- Sits on top of a fixed mast and locks a sliding tube that carries a laser receiver.
- Mast: steel tube, 50 mm outside, 44 mm inside. Its top end is the datum, z = 0.
- Sliding tube: 32 mm outside, moved by hand.
- A plastic guide on the tube's lower end, 43.5 mm across, runs inside the mast. It must stop against this part when the tube is pulled up.
- The receiver's frame comes down to rest on this part at the lowest setting.
- The driver locks the height by hand, without tools. The part itself stays on the mast.
- It must hold 2.4 kg against jolts of 3 g, about 70 N.
- Rain, mud and sun.
- 60 a year.

Two bores on one axis make this a lathe part. I turn it from 6061-T6, which is light at the top of a mast and doesn't rust.

The lower bore is 50.3 mm and 24 mm deep, and slips over the mast. The upper one is 32.3 mm and 28 mm long, and guides the tube. The step between them rests on the mast's end and reaches inward past its wall, so the guide below cannot pass. The flat top is the receiver's lower stop.

The outside is a plain 66 mm. That leaves 17 mm of wall round the sliding tube, two diameters of thread for an M8 wing screw. Turned by hand to 3 N m, it presses with about 1.9 kN and holds some 0.5 kN by friction.

A second M8 thread lower down takes a set screw against the mast. Its wall is only 8 mm, enough for a screw that is set once.

The model, in build123d:

```python
"""Mast collar. z = 0 sits on the mast's end."""

from build123d import *

CUT = Mode.SUBTRACT
MAST = (50, 3)
SLIDER = (32, 2.5)


def outline(*corners):
    """A polygon; a corner's third number is its radius."""
    face = Face(Wire.make_polygon([c[:2] for c in corners]))
    for corner in corners:
        if len(corner) > 2 and corner[2]:
            face = face.fillet_2d(corner[2], [face.vertices().sort_by_distance((*corner[:2], 0))[0]])
    return face if face.normal_at().Z > 0 else -face


ALONG_X, ALONG_Y = Plane.YZ, Plane((0, 0, 0), (1, 0, 0), (0, -1, 0))  # sketch axes y, z and x, z; the second one faces -y


def rounds(d, z0, z1, spots=((0, 0),), plane=Plane.XY, mode=Mode.ADD):
    add([Solid.make_cylinder(d / 2, abs(z1 - z0), Plane(plane.from_local_coords((*spot, min(z0, z1))), plane.x_dir, plane.z_dir)) for spot in spots], mode=mode)


def holes(d, z0, z1, spots=((0, 0),), plane=Plane.XY):
    rounds(d, z0, z1, spots, plane, CUT)


def spun(*corners, plane=Plane.XY, mode=Mode.ADD):
    """Revolves (r, z) corners about the plane's z."""
    revolve(plane * (ALONG_Y * outline(*corners)), Axis(plane.origin, plane.z_dir), mode=mode)


def turned(start, outside, inside=(), edge=0.5):
    """A stepped round piece along z from start: steps are (diameter, z where it ends). Its outer corners are chamfered."""
    def steps(rows):
        return [(d / 2, z) for (d, end), begin in zip(rows, [start] + [row[1] for row in rows]) for z in (begin, end)]

    skin = steps(outside)
    for k in range(1, len(skin) - 1, 2):  # a step under 0.5 is a short taper, up to the larger diameter
        (r0, z), (r1, _) = skin[k:k + 2]
        if abs(r1 - r0) < 0.5:
            skin[k:k + 2] = [(r0, z - (r0 > r1)), (r1, z + (r1 > r0))]
    ring = [Vector(p) for p in skin + steps(inside or [(0, outside[-1][1])])[::-1]]
    corners = []
    for before, p, after in zip(ring[-1:] + ring, ring, ring[1:] + ring[:1]):
        size = min(edge, (before - p).length / 2.5, (after - p).length / 2.5) * (p.X > 0 and (p - before).get_angle(after - p) > 45 and (p - before).cross(after - p).Z > 0)
        corners += [p + (q - p).normalized() * size for q in (before, after)] if size else [p]
    spun(*[(p.X, p.Y) for p in corners])


with BuildPart() as part:
    turned(-24, [(66, 28)], [(MAST[0] + 0.3, 0), (SLIDER[0] + 0.3, 28)], 1)
    holes(8, 0, 40, [(0, 14), (0, -12)], ALONG_X)

result = part.part
```
